Inside a toy robot's pelvis this part holds two shafts in the rear shell, so that they stay put while the front is still off.
- Datum: the middle of the hip pin, on the rear shell's open face.
- Hip pin: steel, 5 mm, running left to right, with a 2.6 mm cross hole fore and aft at the datum. A pull on a leg can push it endways with 70 N.
- Rocker: upright 5 mm axle, turning 12° each way. Its bearings lie 8.95 to 11.2 mm and 2.9 to 4.45 mm below the datum. Between them swings a bar 7 mm deep. Two light springs push it forward.
- Rear shell: four bosses for 2.3 x 8 mm tapping screws, with 4 mm spigots 1 mm proud, at 5.6 mm each side and 11.7 below, and 6.8 mm each side and 5.8 above.
- Room: 10 mm to each side, but 8.5 mm beside the lower bearing, where pins hang from the two ends of the rocker's bar and swing with it; 7.5 mm forward at the lower end.
- One per toy, 100,000 a year.

The part is a double bearing cap. ABS is enough for light springs and a slow rocker, and one moulding replaces two caps and a locking pin.

Two plates, 2.4 mm thick, sit on the four bosses, and seats round the spigots place them. The humps over the shafts keep a wall of about 1.6 mm. The rocker turns in a 5.15 mm bore; the hip pin lies in a 5.1 mm seat.

Between the bearings the cap is open for the rocker's bar. A bridge 2.6 mm wide stands out to 7 mm and ties the plates together, 4.3 mm clear of the axle's centre where the bar, turned 12°, needs 3.9.

A 2.25 mm peg enters the hip pin's cross hole and stops it moving endways. At 70 N its 4 mm² see 18 MPa of shear. That is the most heavily loaded spot, and should be tested.

The part in CadQuery (millimetres):

```python
"""Hip keeper, placed as in the standing robot: z counts from the floor, so the brief's datum lies at (0, 0, 142). Forward is -Y."""

import math
import cadquery as cq

WALL = 1.6
DRAFT = math.tan(math.radians(0.7))  # bosses, ribs and holes
FAR = 36  # deeper than any shell
PLAY = 0.25  # moulded running fits, on the diameter
SLIP = 0.15  # locating pegs and pins, on the diameter
SPIGOT_D, SPIGOT_H = 4, 1
WELL_FLOOR = 2.4
CLEAR_D = 2.6
PEG_D = 2.4
HIP_Z = 142
SIDES = (1, -1)
HIP_PIN_D = 5
ROCKER_BAR = (7, 4)
AXLE_D = 5
JOURNALS = ((130.8, 133.05), (137.55, 139.1))  # the heights of the rocker's two bearings
KEEPER_SCREWS = [(s * x, z) for s in SIDES for x, z in ((5.6, 130.3), (6.8, 147.8))]
KEEPER = [[(8.2, JOURNALS[0][1]), (8.2, 127.7)], [(2.5, 148.3), (4.5, 150.4), (9.4, 150.4), (9.4, 138.6), (4.6, 138.6), (4.6, JOURNALS[1][0])]]  # its caps over the lower bearing, and over the upper one and the hip pin
KEEPER_SPINE = (2.6, 7)  # width and height of the bridge between them


def moved_in(points, gap):
    """An anticlockwise polygon with each side moved inward by the gap."""
    points = [cq.Vector(*p) for p in points]
    normals = [cq.Vector(0, 0, 1).cross((b - a).normalized()) for a, b in zip(points, points[1:] + points[:1])]
    return [p + (m + n) * (gap / (1 + m.dot(n))) for p, m, n in zip(points, normals[-1:] + normals[:-1], normals)]


def tower(points, start, end):
    """A notch or block with this outline at the seam, which narrows by its draft away from the seam."""
    return (
        cq.Workplane("XZ", origin=(0, -start, 0))
        .polyline([p.toTuple()[:2] for p in moved_in(points, DRAFT * start)])
        .close()
        .workplane(offset=end - start)
        .polyline([p.toTuple()[:2] for p in moved_in(points, DRAFT * end)])
        .close()
        .loft(ruled=True)
    )


def oblong(u0, u1, z0, z1):
    return [(u0, z0), (u1, z0), (u1, z1), (u0, z1)]


def both_sides(points):
    """The anticlockwise outline of which points are the right half, from top to bottom."""
    return [*((-u, z) for u, z in points), *points[::-1]]


def upright(z0, z1, d):
    """A cylinder on the rocker's axis."""
    return cq.Workplane("XY", origin=(0, 0, z0)).circle(d / 2).extrude(z1 - z0)


def crosswise(d):
    """A cylinder on the hip pin's axis."""
    return cq.Workplane("YZ", origin=(0, 0, HIP_Z)).circle(d / 2).extrude(FAR, both=True)


def peg(long, root):
    """A peg toward the back, with a lead-in. Here it enters the hip pin's 2.6 mm cross hole and takes the pin's endways load."""
    r, tip = (PEG_D - SLIP) / 2, (PEG_D - 0.7) / 2
    return (
        cq.Workplane("XY", origin=(0, 0, HIP_Z))
        .polyline([(0, -root), (r, -root), (r, long - 0.4), (tip, long), (0, long)])
        .close()
        .revolve(360, (0, 0), (0, 1))
    )


def keeper():
    """A bearing cap, screwed into the rear of the pelvis: it holds the rocker against its springs, and the hip pin."""
    low, hump = KEEPER[0][1][1], AXLE_D + 2 * WALL
    caps = tower(both_sides(KEEPER[0]), 0, hump).union(tower(both_sides(KEEPER[1]), 0, hump))
    flange = cq.Workplane("XZ", origin=(0, 0, HIP_Z)).rect(FAR, 2 * FAR).extrude(WELL_FLOOR, both=True)
    spine = tower(oblong(-KEEPER_SPINE[0] / 2, KEEPER_SPINE[0] / 2, low + 0.5, HIP_Z + 2), 1, KEEPER_SPINE[1])
    skin = upright(low - 1, HIP_Z, hump + 0.2).union(crosswise(hump)).union(flange).intersect(caps).union(spine)

    rocker_bore = upright(JOURNALS[0][0] - 0.6, JOURNALS[1][1] + 0.9, AXLE_D + PLAY - 0.1)
    rocker_notch = tower(oblong(-hump - 2, hump + 2, JOURNALS[0][1] - 0.1, JOURNALS[1][0] + 0.1), -3, ROCKER_BAR[0] / 2 + 0.8)
    spigots = cq.Workplane("XZ").pushPoints(KEEPER_SCREWS).circle((SPIGOT_D + 0.15) / 2).extrude(SPIGOT_H)
    screws = cq.Workplane("XZ").pushPoints(KEEPER_SCREWS).circle(CLEAR_D / 2).extrude(WELL_FLOOR + 1)
    return (
        skin.cut(rocker_bore)
        .cut(crosswise(HIP_PIN_D + 0.1))
        .cut(rocker_notch)
        .cut(spigots)
        .cut(screws)
        .union(peg(HIP_PIN_D / 2 - 0.3, HIP_PIN_D / 2 + 0.5))
    )


result = keeper()
```
